This is the base of a 31 kg wheeled robot, 60 a year. Everything else stands on it or hangs from it. Datum: its centre, x across, y to the rear, in mm.

- Castors, M8 stems: (±115, -172), (±140, 180).
- Sprung drive wheels, 125 across, fill x 150 to 182 about y = 0. Their 42 mm motors lie along y = 0 between them. Both cross the base's level and rise 12.
- Suspension, from below: pivot blocks, M5 at (±95, -112) and (±125, -112); springs, M5 at (±117.5, -45); 8 mm droop-stop screws passing at (±95, -45).
- On top, M5: leg bridge (±45, ±81), (±112, ±81); battery strap (±117.5, 138).
- Speaker boxes stand flat over the pivot screws, held from below by 3.5 mm screws at (±87, -149) and (±129, -149).
- A sensor board 45 wide stands upright across the middle at y = -210, and its lead needs 10 behind it.
- Room: 410 x 435, corners 80 radius.
- Worst load: the whole weight on the front castors, whose wheels touch the floor up to 22 ahead of their stems.

One flat plate can hold every one of these positions, so I laser-cut it from 5 mm S235. That thickness also gives an M5 thread one diameter of grip, and the bridge, strap and spring screws need no nuts.

With the full 307 N on the front castors, the lever from floor contact to the bridge bolts is 194 - 81 = 113 mm. The moment of 34.7 N m on a section 372 mm wide, net of four holes, gives about 22 MPa.

The outline is 392 x 420 with 85 mm corners, inside the room given. Wells of 53 x 136 clear the wheels and leave a 9.5 mm strip outside them. A 52 mm wide opening joins the wells and lets the motors rise. Slots of 16 x 8.5 let the droop-stop screws swing, and a notch in the front edge clears the sensor board.

The pivot screws are countersunk from above, because the speaker boxes stand on them. The plate weighs about 5 kg, and that weight lies low, where it helps the robot to stand.

The model, in build123d:

```python
"""Chassis."""

from build123d import *

CUT = Mode.SUBTRACT
SIDES = (1, -1)
CLEAR = {2: 2.4, 2.5: 2.9, 3: 3.4, 4: 4.5, 5: 5.5, 6: 6.6, 8: 9}
SCREW_HEADS = {"Cap": ("ISO4762 M", {2: (3.8, 2), 2.5: (4.5, 2.5), 3: (5.5, 3), 4: (7, 4), 5: (8.5, 5), 6: (10, 6)}),
               "Button": ("ISO7380 M", {2.5: (4.7, 1.4), 3: (5.7, 1.65), 4: (7.6, 2.2)}),
               "Sunk": ("ISO10642 M", {2.5: (5.6, 1.55), 5: (11.2, 3.1)}),
               "Tapping": ("TAPPING ", {2.2: (4.2, 1.8), 2.9: (5.5, 2.4), 3.5: (6.6, 2.9)})}
PLATE_T = 5
CHASSIS_SIZE = (392, 420, 85)
CASTORS = [(s * x, y) for s in SIDES for x, y in ((115, -172), (140, 180))]
DRIVE_X = 135
ARM_INSIDE = 50
PIN_Y = -112
ARM_X = DRIVE_X - ARM_INSIDE / 2
BLOCK_SCREWS = [(s * 15, 0) for s in SIDES]
SPRING_AT = (ARM_X + 7.5, -45)
DROOP_AT = (ARM_X - 15, -45)
DROOP_SLOT = (16, 8.5)
BRIDGE_FOOT = 90
BRIDGE_BOLTS = [(x, s * 81) for x in (-112, -45, 45, 112) for s in SIDES]
BATTERY = (205, 95, 62)
BATTERY_Y = BRIDGE_FOOT + 48
STRAP_BOLTS = [s * (BATTERY[0] / 2 + 15) for s in SIDES]
SPEAKER_AT = (108, -128)
POD_SCREWS = [(s * 21, -21) for s in SIDES]
DECK_SCREWS = [(s * SPEAKER_AT[0] + x, SPEAKER_AT[1] + y) for s in SIDES for x, y in POD_SCREWS]
PIVOT_SCREWS = [(s * ARM_X + x, PIN_Y + y) for s in SIDES for x, y in BLOCK_SCREWS]
DECK_THREADS = BRIDGE_BOLTS + [(x, BATTERY_Y) for x in STRAP_BOLTS] + [(s * SPRING_AT[0], SPRING_AT[1]) for s in SIDES]

with BuildPart() as chassis:
    with BuildSketch():
        RectangleRounded(*CHASSIS_SIZE)
        Rectangle(2 * DRIVE_X, 52, mode=CUT)
        with GridLocations(2 * DRIVE_X + 50, 0, 2, 1):
            RectangleRounded(53, 136, 4, mode=CUT)  # wheel wells
        with Locations(*[(s * DROOP_AT[0], DROOP_AT[1]) for s in SIDES]):
            SlotOverall(*DROOP_SLOT, rotation=90, mode=CUT)
        with Locations((0, -CHASSIS_SIZE[1] / 2)):
            RectangleRounded(56, 28, 4, mode=CUT)  # for the sensor board
        for d, points in ((8.4, CASTORS), (5, DECK_THREADS), (4.2, DECK_SCREWS)):
            with Locations(*points):
                Circle(d / 2, mode=CUT)
    extrude(amount=PLATE_T)
    with Locations(*[(x, y, PLATE_T) for x, y in PIVOT_SCREWS]):
        CounterSinkHole(CLEAR[5] / 2, SCREW_HEADS["Sunk"][1][5][0] / 2, counter_sink_angle=90)

result = chassis.part
```
